This casing holds a motor's cooling fan, guards it and carries its supply socket. The duct in front is 151 × 145 mm inside, with 22.3 mm chamfers at its corners. A plate 8 mm inside its rear edge has a 134 mm opening and offers four M4 threads on a 158 mm circle, at 30, 150, 210 and 330° from the right, seen from the front. The fan is 50 mm long with a 130 mm impeller; its 66 mm motor base is at the rear and takes four M4 screws on a 50 mm circle. Air enters from behind, and a 12 mm test finger must not get in. The socket is 30 mm square with M3 screws on a 20 mm square pitch. It looks outward at 120°, behind the duct, and three cores and an earth screw belong to it. The casing may stand out 60 mm behind the duct. Each year 3,000 are needed.

Grille, fan seat and socket pad in one piece make a die casting, in A380. One slide forms the pad; the core forms the inside.

The bore is 133 mm at its narrow end, so the blades run with 1.5 mm of clearance. A 73 mm hub carries the fan's base on a 3 mm floor and covers it, so it blocks little more air than the motor does.

From hub to rim the grille is a cone with four spokes and two rings. The widest opening is 9.5 mm seen from behind and under 11 mm along the cone, which stops a 12 mm finger. The whole stands out 45 mm.

The pad is 52 × 42.5 mm. Behind the rim it is 5 mm thick; further forward it is solid down to the bore, 6.5 mm thick in the middle and nearly 12 mm at the sides. A channel 16 mm wide runs from the pad to the hub and takes the cores. It is open toward the blades and nothing in it holds the cores, so slack could reach the blades: the cores must be bonded into the channel with silicone, along its whole length, before the fan runs. The earth screw has a bare spot face of its own. A 4 mm flange bolts to the plate.

CAD program (CadQuery, mm):

```python
"""Fan housing.

The origin is the middle of the duct's rear edge, and +Z points forward, into the duct.
The pad is drawn looking along +Y, at 90 degrees; in place the part is turned 30 degrees
anticlockwise, seen from the front, so that the pad looks out at 120.
"""

from math import cos, radians, sin, tan
import cadquery as cq

CORE_DRAFT = 2
CLEARANCE_HOLE = {3: 3.4, 4: 4.5, 5: 5.5, 6: 6.6}
PITCH = {3: 0.5, 4: 0.7, 5: 0.8, 6: 1, 10: 1.5}
COVER_SCREW_ANGLES = [30, 150, 210, 330]
SHROUD_W = 155
SHROUD_H = 149
SHROUD_CHAMFER = 23.5
SHROUD_T = 2
FAN_PLATE_AT = 8
FAN_FLANGE_T = 4
FAN_SCREW_PCD = 158
FAN_D, FAN_BORE, FAN_RIM_L, GRILLE_L = 139, 133, 29, 45
GRILLE_HUB_D, GRILLE_RINGS, GRILLE_DEPTH, GRILLE_BAR_T = 73, (47, 57.5), 7, 2
FAN_FLOOR_T, FAN_MOTOR_PCD = 3, 50
PAD_LEAN, PAD_W, PAD_L, PAD_TOP, PAD_T, PAD_CORNER_R = 30, 52, 42.5, 73, 5, 6
DUCT_W, DUCT_WALL, FAN_LEAD_HOLE_D, FAN_LEAD_AT = 16, 2.5, 10, -34
SOCKET_AT = -27
SOCKET_SCREW_PITCH = 20
FAN_EARTH_X = 5.5
FAN_EARTH_THREAD_L = 4.9
FAN_SPOT_D, FAN_SPOT_X, FAN_SPOT_DEPTH = 10, 4.1, 0.3  # bare spot face under the earth lug
FAN_SEAT = GRILLE_DEPTH - GRILLE_L


def polar(r, angle):
    return r * cos(radians(angle)), r * sin(radians(angle))


def lean(depth, angle=CORE_DRAFT):
    """What a drafted wall gains over its depth."""
    return abs(depth) * tan(radians(angle))


def revolved(corners):
    """A solid of (radius, z) corners, revolved about Z."""
    return cq.Workplane("XZ").polyline(corners).close().revolve(360, (0, 0), (0, 1))


def oblong(width, length, radius):
    return cq.Sketch().rect(width, length).vertices().fillet(radius)


def octagon(inset, radius):
    """The section of the shroud, which is the duct in front, about its own middle, so far inside its skin."""
    x, y, c = SHROUD_W / 2 - inset, SHROUD_H / 2 - inset, SHROUD_CHAMFER - inset * (1 - tan(radians(22.5)))
    half = [(x, y - c), (x - c, y), (c - x, y), (-x, y - c)]
    corners = half + [(-px, -py) for px, py in half]
    return cq.Sketch().polygon(corners + corners[:1]).vertices().fillet(radius)


FAN_SCREWS = [polar(FAN_SCREW_PCD / 2, a - PAD_LEAN) for a in COVER_SCREW_ANGLES]
FAN_FLANGE_AT = FAN_PLATE_AT - FAN_FLANGE_T
FAN_RIM_R = FAN_D / 2 + 0.3 - lean(FAN_RIM_L + FAN_PLATE_AT - 2, 1)
SLIDE_W = PAD_W + 8
FAN_ROOM = [
    (0, FAN_SEAT),
    (GRILLE_HUB_D / 2, FAN_SEAT),
    (FAN_BORE / 2, GRILLE_DEPTH - 1 - FAN_RIM_L),
    (FAN_BORE / 2 + lean(FAN_RIM_L, 1.2), FAN_PLATE_AT),
    (0, FAN_PLATE_AT),
]


def duct(inset, front):
    """The channel from the hub up to the pad, in which the fan's lead lies."""
    low, high = GRILLE_HUB_D / 2 - 2 + 1.5 * inset, PAD_TOP - PAD_T + 1 - 1.4 * inset
    width, height, length = DUCT_W - 2 * inset, high - low, front + GRILLE_L - inset
    grow = 2 * lean(length)
    return (
        cq.Workplane("XY", origin=(0, (low + high) / 2, inset - GRILLE_L))
        .rect(width, height)
        .workplane(offset=length)
        .rect(width + grow, height + grow)
        .loft(ruled=True)
    )


def fan_room():
    """All that the die's core forms."""
    return revolved(FAN_ROOM).union(duct(DUCT_WALL, GRILLE_DEPTH - FAN_RIM_L))


def fan_casting():
    hub_r, rim_in, deep = GRILLE_HUB_D / 2, FAN_RIM_R - 2.2, -FAN_RIM_L + GRILLE_DEPTH
    slope = (GRILLE_L - FAN_RIM_L) / (rim_in - hub_r)

    wedge = [(GRILLE_BAR_T / 2, -GRILLE_L), (GRILLE_BAR_T / 2 + lean(GRILLE_L + deep), deep)]
    bar = (
        cq.Workplane("XZ")
        .polyline(wedge + [(-x, z) for x, z in wedge[::-1]])
        .close()
        .extrude(FAN_D / 2, both=True)
        .rotate((0, 0, 0), (0, 0, 1), -PAD_LEAN)
    )
    spokes = bar.union(bar.rotate((0, 0, 0), (0, 0, 1), 90)).intersect(
        revolved([
            (hub_r - 1, -GRILLE_L), (hub_r, -GRILLE_L), (rim_in, -FAN_RIM_L),
            (rim_in + 1, -FAN_RIM_L), (rim_in + 1, deep), (hub_r - 1, deep),
        ])
    )

    grow = lean(12)
    under = [
        (PAD_TOP - PAD_T, -FAN_RIM_L),
        (PAD_TOP - PAD_T + lean(20), -FAN_RIM_L - 20),
        (0, -FAN_RIM_L - 20),
        (0, -FAN_RIM_L),
    ]
    pad = (
        cq.Workplane("XZ", origin=(0, PAD_TOP, PAD_L / 2 - GRILLE_L))
        .placeSketch(
            oblong(PAD_W, PAD_L, PAD_CORNER_R),
            oblong(PAD_W + 2 * grow, PAD_L + 2 * grow, PAD_CORNER_R + grow).moved(cq.Location((0, 0, 12))),
        )
        .loft(ruled=True)
        .cut(cq.Workplane("YZ").polyline(under).close().extrude(PAD_W, both=True))
    )

    draft = lean(FAN_FLANGE_T, 3)
    flange = (
        cq.Workplane("XY", origin=(0, 0, FAN_FLANGE_AT))
        .placeSketch(
            octagon(SHROUD_T + 0.6 + draft, 4 - draft),
            octagon(SHROUD_T + 0.6, 4).moved(cq.Location((0, 0, FAN_FLANGE_T))),
        )
        .loft(ruled=True)
        .rotate((0, 0, 0), (0, 0, 1), -PAD_LEAN)
    )
    ramp = [(FAN_D / 2 - 10, FAN_FLANGE_AT), (FAN_D / 2 + 25, FAN_FLANGE_AT), (FAN_D / 2 + 25, FAN_FLANGE_AT + lean(35))]
    slide = cq.Workplane("YZ").polyline(ramp).close().extrude(SLIDE_W / 2, both=True)  # draft for the die's slide

    rim = (
        revolved([
            (rim_in, -FAN_RIM_L), (FAN_RIM_R, -FAN_RIM_L), (FAN_D / 2 + 0.3, FAN_PLATE_AT - 2),
            (rim_in - 1, FAN_PLATE_AT - 2), (FAN_BORE / 2 - 0.3, deep - 1),
        ])
        .faces("<Z")
        .edges(cq.selectors.RadiusNthSelector(-1))
        .fillet(1)
    )
    hub = (
        revolved([
            (0, FAN_SEAT - FAN_FLOOR_T), (hub_r - 3, FAN_SEAT - FAN_FLOOR_T), (hub_r - 2.5, -GRILLE_L),
            (hub_r, -GRILLE_L), (hub_r + lean(10, 3), 10 - GRILLE_L), (0, 10 - GRILLE_L),
        ])
        .edges(cq.selectors.RadiusNthSelector(0))
        .fillet(1)
    )

    housing = flange.cut(slide).union(rim).union(hub)
    for r in GRILLE_RINGS:
        tip, grow = -GRILLE_L + (r - hub_r) * slope + 0.2, lean(10, 3)
        housing = housing.union(
            revolved([(r - GRILLE_BAR_T, tip), (r, tip), (r + grow, tip + 10), (r - GRILLE_BAR_T - grow, tip + 10)])
        )
    return housing.union(spokes).union(pad).union(duct(0, deep)).cut(fan_room())


def earth_hole():
    """The room of the tapped hole for the earth screw: thread, core hole and drill point."""
    core, depth = (3 - PITCH[3]) / 2, FAN_EARTH_THREAD_L + 0.6
    return (
        cq.Workplane("XY", origin=(0, PAD_TOP, SOCKET_AT + FAN_EARTH_X))
        .polyline([
            (0, 0), (3 / 2, 0), (3 / 2, -FAN_EARTH_THREAD_L), (core, -FAN_EARTH_THREAD_L),
            (core, -depth), (0, -depth - core * tan(radians(20))),
        ])
        .close()
        .revolve(360, (0, 0), (0, 1))
    )


def make_fan_housing():
    return (
        fan_casting()
        .copyWorkplane(cq.Workplane("XY", origin=(0, 0, FAN_PLATE_AT)))
        .pushPoints(FAN_SCREWS)
        .hole(CLEARANCE_HOLE[4], FAN_FLANGE_T + 1)
        .polarArray(FAN_MOTOR_PCD / 2, 45, 360, 4)
        .hole(CLEARANCE_HOLE[4])
        .copyWorkplane(cq.Workplane("ZX", origin=(0, PAD_TOP, SOCKET_AT)))
        .rarray(SOCKET_SCREW_PITCH, SOCKET_SCREW_PITCH, 2, 2)
        .hole(3, 9)
        .pushPoints([(FAN_LEAD_AT - SOCKET_AT, 0)])
        .hole(FAN_LEAD_HOLE_D, 9)
        .cut(earth_hole())
        .pushPoints([(FAN_SPOT_X, 0)])
        .hole(FAN_SPOT_D, FAN_SPOT_DEPTH)
    )


result = make_fan_housing()
```
